Inside a prosthetic forearm, a 95 g lithium battery pack of 68 x 30 x 22 mm, with 4 mm corners, sits 6.5 mm deep in a pocket under an aluminium chassis. Your part carries it from below and lets a technician change it. The pack's lead leaves at its top, through the chassis.

Measure from the pack's rear end on the middle line of the chassis's underside. Behind it the chassis is free from x = -10, and in front up to x = 78. It is 8 mm thick there and can be threaded. Two posts, 7 mm across, stand at x = -5.8, y = ±17.8. A coiled lead runs along one side, from 16.7 mm off the middle. Below there is 22 mm of room on the middle line, and 18 mm at y = 17.

The arm swings and gets bumped, but stays dry. Thirty are needed each year.

The pack is light, so room decides the shape. The coiled lead leaves 16.7 mm to one side. With 0.2 mm of play beside the pack, a 1.4 mm wall brings the tray to 16.6 mm, which clears it by 0.1 mm on the drawing. Sintering can vary by more than that, so the coil may touch, and that wall's outside must be sanded smooth. The floor is 1.4 mm too, and the tray reaches 17.7 mm below the chassis, within the 18 mm at y = 17.

Pack and sintered tray each vary by a few tenths of a millimetre. On a floor without play a thin pack rattles, and a thick or swollen one is squeezed by the screws, which a lithium pack mustn't be. So the floor lies 0.8 mm below the pack and carries a strip of soft open-cell foam, 1.5 mm thick and 6 mm wide, glued along each side of its window. The foam holds the pack up against its pocket and takes up 0.5 mm either way, when it is 0.3 to 1.3 mm thick. If two thumbs can't close the flange on the chassis, the pack is too thick or swollen, and mustn't be screwed in. At the ends the pack has 0.3 mm.

A flange 2.5 mm thick runs out past both ends, 28 mm wide so that it passes between the posts. Four M3 screws hold it, two at each end, and all are reached from below. The floor has a window of 48.6 x 18 mm.

PA12 is tough at this wall and doesn't conduct beside the battery. Sintering needs no mould for 30 trays.

The part in CadQuery (millimetres):

```python
"""Battery cradle. The brief's datum, at the pack's rear end on the chassis's underside, lies at x = 58, y = 0, z = -12 here."""

import cadquery as cq

CHASSIS_Z = (-12, -4)
BATTERY_X, BATTERY_L, BATTERY_W, BATTERY_H, BATTERY_TOP = 58, 68, 30, 22, -5.5
CRADLE_T, CRADLE_FLANGE, CRADLE_SCREWS = 1.4, 2.5, [(x, y) for x in (53, 131) for y in (-10, 10)]
FOAM_ROOM = 0.8  # under the pack, for two strips of soft foam, 1.5 thick when free, glued beside the floor's window
CLEAR = {2: 2.4, 2.5: 2.9, 3: 3.4, 4: 4.5, 5: 5.5, 6: 6.6}


def rounded_block(x0, x1, half, z0, z1, r):
    """A block from x0 to x1 and z0 to z1, half to each side of y = 0, with rounded upright edges."""
    return (
        cq.Workplane("XY", origin=((x0 + x1) / 2, 0, z0))
        .rect(x1 - x0, 2 * half)
        .extrude(z1 - z0)
        .edges("|Z")
        .fillet(r)
    )


def make_battery_cradle():
    x0, x1, half = BATTERY_X - 0.3, BATTERY_X + BATTERY_L + 0.3, BATTERY_W / 2 + 0.2
    floor, top = BATTERY_TOP - BATTERY_H - FOAM_ROOM, CHASSIS_Z[0]
    tray = rounded_block(x0 - CRADLE_T, x1 + CRADLE_T, half + CRADLE_T, floor - CRADLE_T, top, 5)
    flange = rounded_block(CRADLE_SCREWS[0][0] - 3.8, CRADLE_SCREWS[-1][0] + 3.8, 14, top - CRADLE_FLANGE, top, 3)
    pocket = rounded_block(x0, x1, half, floor, top, 3.6)
    window = rounded_block(x0 + 10, x1 - 10, 9, floor - CRADLE_T, floor, 4)
    screws = (
        cq.Workplane("XY", origin=(0, 0, top))
        .pushPoints(CRADLE_SCREWS)
        .circle(CLEAR[3] / 2)
        .extrude(-CRADLE_FLANGE)
    )
    return tray.union(flange).cut(pocket).cut(window).cut(screws)


result = make_battery_cradle()
```
